The front of a robot's trunk needs a member that ties floor, deck and shoulders together and leaves the electrics inside reachable. From the bottom's middle, the trunk is 152 mm to each side, widens to 193 mm at a height of 54 mm and stays so up to 367 mm, then leans in by 15 degrees to its top at 481 mm. The 12 mm floor meets it at a height of 6 mm, the 10 mm deck at 475. Two 10 mm shoulder plates, 96 mm long, meet it 172 mm out and 421 mm up, along the lean. A chest cover lies flat on its face, with M4 screws at (100, 10), (184, 146), (184, 345) and (105, 471) on both sides; side panels take M3 screws into its edges. The trunk hangs 114 kg from its deck. One a year, indoors.

It has to be stiff in its own plane, and open. I choose a ring cut from 8 mm plate, with borders of 36 mm at the sides and 24 at top and bottom. It is milled from a 386 × 481 mm plate: the cutter only runs round the window, so the middle comes out whole, and the same clamping places the holes in the face. A single piece then needs no jig. 6061 does: even the full 1,118 N on its two side borders is 1,118 / (2 × 36 × 8) = 2 MPa.

The cover lies on the face, so all sixteen screws into floor, deck and shoulders are countersunk. Two dowels in each of the four rows keep the trunk square.

The 8 mm thickness also gives the M3 threads in the edges 2.5 mm of metal on each side, and the cover's M4 screws a full thread.

CAD program (build123d, mm):

```python
"""Front frame."""

import math
from collections import namedtuple
from build123d import *

X = Vector(1, 0, 0)
Y = Vector(0, 1, 0)
TRUNK_HEIGHT, TRUNK_HALF_WIDTH, TRUNK_INSIDE = 481, 193, 86
SHOULDER_Y, SHOULDER_RISE, SHOULDER_TILT = 295, 454, 15
CLEARANCE = {2: 2.4, 2.5: 2.9, 3: 3.4, 4: 4.5, 5: 5.5, 6: 6.6, 8: 9}
COUNTERBORE = {2.5: 5, 3: 6.5, 4: 8, 5: 9.5, 6: 11, 8: 14}
PITCH = {2: 0.4, 2.5: 0.45, 3: 0.5, 4: 0.7, 5: 0.8, 6: 1, 8: 1.25}
FLUSH_HEAD = 2.24  # ISO 10642: head over thread diameter
DOWEL_D, DOWEL_FIT, DOWEL_DEPTH = 4, 0.02, 6  # ISO 8734, hardened: tight in the outer plate, free in the edge under it
DOWEL_SLOT = 1  # in each edge that meets the front frame or back plate, the second dowel has a slot this much longer than wide
Fixing = namedtuple("Fixing", "points way d length thick sunk head dowels", defaults=(0, "cap", ()))


def dowelled(fixing, apart=0):
    """Adds dowels to a row of screws: two so far apart where it carries an axis's torque, else one in its first gap and one in its last."""
    p = [Vector(point) for point in fixing.points]
    if apart:
        return fixing._replace(dowels=[(p[0] + p[-1] + (p[-1] - p[0]).normalized() * s * apart) / 2 for s in (-1, 1)])
    return fixing._replace(dowels=[(p[k] + p[k + 1]) / 2 for k in sorted({0, len(p) - 2})])


def carried(fixing, place):
    """A fixing as seen from another frame."""
    turn = Location((0, 0, 0), place.orientation)
    moved = lambda points: [(place * Pos(p)).position for p in points]
    return fixing._replace(points=moved(fixing.points), dowels=moved(fixing.dowels), way=(turn * Pos(fixing.way)).position)


def opposite(fixing, plane):
    """The same fixing on the other side of a plane."""
    flip = lambda v: v - plane.z_dir * 2 * v.dot(plane.z_dir)
    moved = lambda points: [plane.origin + flip(Vector(p) - plane.origin) for p in points]
    return fixing._replace(points=moved(fixing.points), dowels=moved(fixing.dowels), way=flip(fixing.way))


PLATE = 10
SHEET = 1.5
FRAME = 8
FLOOR_THICK = 12
DECK_THICK = 10
TRUNK_CHAMFER = (41, 54)
FRAME_FACE = TRUNK_INSIDE + FRAME
FRAME_BORDER = 36
FLOOR_FIXING = dowelled(Fixing([(FRAME_FACE, y, FLOOR_THICK / 2) for y in (-120, -45, 45, 120)], X, 5, 16, FRAME))
DECK_FIXING = dowelled(Fixing([(FRAME_FACE, y, TRUNK_HEIGHT - DECK_THICK / 2 - 1) for y in (-135, -45, 45, 135)], X, 4, 16, FRAME))
SHOULDER = Pos(0, SHOULDER_Y, SHOULDER_RISE) * Rot(SHOULDER_TILT, 0, 0)
SWING_FACE = -131  # from the shoulder's centre, along the swing axis
SHOULDER_FIXING = dowelled(Fixing([(FRAME_FACE, SWING_FACE + 4, z) for z in (-36, -12, 12, 36)], X, 4, 16, FRAME))
SLANT = Plane(SHOULDER * Pos(0, SWING_FACE + PLATE, 0))
LEAN = math.tan(math.radians(SHOULDER_TILT))
KNUCKLE_Z = SLANT.origin.Z - (TRUNK_HALF_WIDTH - SLANT.origin.Y) / LEAN
DECK_HALF = TRUNK_HALF_WIDTH - (TRUNK_HEIGHT - KNUCKLE_Z) * LEAN
PANEL_FIXING = Fixing([(s * (FRAME_FACE - FRAME / 2), TRUNK_HALF_WIDTH + SHEET, z) for s in (-1, 1) for z in (78, 193, 308)], Y, 3, 8, SHEET, head="button")
PANEL_UPPER_FIXING = carried(PANEL_FIXING._replace(points=[(s * (FRAME_FACE - FRAME / 2), SHEET, 0) for s in (-1, 1)]), SLANT.location)
CHEST_WALL = 3
CHEST_FOOT = -FRAME_FACE - CHEST_WALL
CHEST_FIXING = Fixing([(CHEST_FOOT, s * y, z) for s in (-1, 1) for y, z in ((100, 10), (184, 146), (184, 345), (105, 471))], -X, 4, 10, CHEST_WALL, head="button")
DOWN = (Align.CENTER, Align.CENTER, Align.MAX)


def wrap(*rounds):
    """The face inside a taut line that runs anticlockwise round circles (x, y, r): r = 0 is a corner, r < 0 a hollow."""
    runs = []
    for (x0, y0, r0), (x1, y1, r1) in zip(rounds, rounds[1:] + rounds[:1]):
        angle = math.atan2(y1 - y0, x1 - x0) - math.acos((r0 - r1) / math.hypot(x1 - x0, y1 - y0))
        normal = Vector(math.cos(angle), math.sin(angle))
        runs.append((Vector(x0, y0) + normal * r0, Vector(x1, y1) + normal * r1))
    with BuildSketch() as sketch:
        with BuildLine():
            for (start, end), (following, _) in zip(runs, runs[1:] + runs[:1]):
                Line(start, end)
                if (following - end).length > 1e-6:
                    TangentArc(end, following, tangent=end - start)
        make_face()
    return sketch.sketch


def polygon(points, radius=0):
    with BuildSketch() as sketch:
        with BuildLine():
            Polyline(*points, close=True)
        make_face()
        if radius:
            fillet(sketch.vertices(), radius)
    return sketch.sketch


def slab(outline, axis, start, end, mode=Mode.ADD):
    """Extrudes an outline along an axis. The outline is drawn in (y, z), (x, z) or (x, y)."""
    plane = Plane.YZ.offset(start) if axis == X else Plane.XZ.offset(-start) if axis == Y else Plane.XY.offset(start)
    extrude(plane * outline, abs(end - start), dir=axis * math.copysign(1, end - start), mode=mode)


def hole(points, way, d, depth, lead=0, start=0):
    """Holes that go in against way, from start below each point."""
    with Locations(*[Plane(Vector(p) - way * start, z_dir=way) for p in points]):
        Cylinder(d / 2, depth, align=DOWN, mode=Mode.SUBTRACT)
        if lead:
            Cone(d / 2, d / 2 + lead, lead, align=DOWN, mode=Mode.SUBTRACT)


def clearance(*fixings):
    for f in fixings:
        hole(f.points, f.way, CLEARANCE[f.d], f.thick, (FLUSH_HEAD * f.d - CLEARANCE[f.d]) / 2 if f.head == "flush" else 0)
        if f.sunk:
            hole(f.points, f.way, COUNTERBORE[f.d], f.sunk)
        if f.dowels:
            hole(f.dowels, f.way, DOWEL_D - DOWEL_FIT, f.thick)


def tapped(*fixings, depth=None, slotted=False):
    """slotted: the last dowel's seat is a slot along the row, so the first alone sets the place along it."""
    width, deep = DOWEL_D + DOWEL_FIT, DOWEL_DEPTH + 1.5
    for f in fixings:
        hole(f.points, f.way, f.d, depth or math.ceil(f.length - f.thick + f.sunk + 3.5 * PITCH[f.d]), start=f.thick)
        if f.dowels:
            hole(f.dowels[:-1] if slotted else f.dowels, f.way, width, deep, start=f.thick)
        if slotted:
            edge = Plane(f.dowels[-1] - f.way * f.thick, x_dir=f.dowels[-1] - f.dowels[0], z_dir=f.way)
            extrude(edge * wrap(*[(s * DOWEL_SLOT / 2, 0, width / 2) for s in (-1, 1)]), deep, dir=-f.way, mode=Mode.SUBTRACT)


def both_sides(fixing):
    return fixing, opposite(fixing, Plane.XZ)


def trunk_outline():
    w, (inward, c) = TRUNK_HALF_WIDTH, TRUNK_CHAMFER
    return polygon([(inward - w, 0), (w - inward, 0), (w, c), (w, KNUCKLE_Z), (DECK_HALF, TRUNK_HEIGHT), (-DECK_HALF, TRUNK_HEIGHT), (-w, KNUCKLE_Z), (-w, c)], 3)


FRAME_FIXINGS = [FLOOR_FIXING, DECK_FIXING, *both_sides(carried(SHOULDER_FIXING, SHOULDER))]
FRONT_FIXINGS = [opposite(f, Plane.YZ)._replace(head="flush") for f in FRAME_FIXINGS]  # these lie under the chest cover's flange

w, b = TRUNK_HALF_WIDTH - FRAME_BORDER, FRAME_BORDER
with BuildPart() as frame:
    slab(trunk_outline(), X, -FRAME_FACE, -TRUNK_INSIDE)
    slab(polygon([(b - w, 24), (w - b, 24), (w, 24 + b), (w, KNUCKLE_Z), (w - 24, TRUNK_HEIGHT - 24), (24 - w, TRUNK_HEIGHT - 24), (-w, KNUCKLE_Z), (-w, 24 + b)], 10), X, -FRAME_FACE, -TRUNK_INSIDE, Mode.SUBTRACT)
    clearance(*FRONT_FIXINGS)
    tapped(CHEST_FIXING, depth=FRAME)
    tapped(*both_sides(PANEL_FIXING), *both_sides(PANEL_UPPER_FIXING))

result = frame.part
```
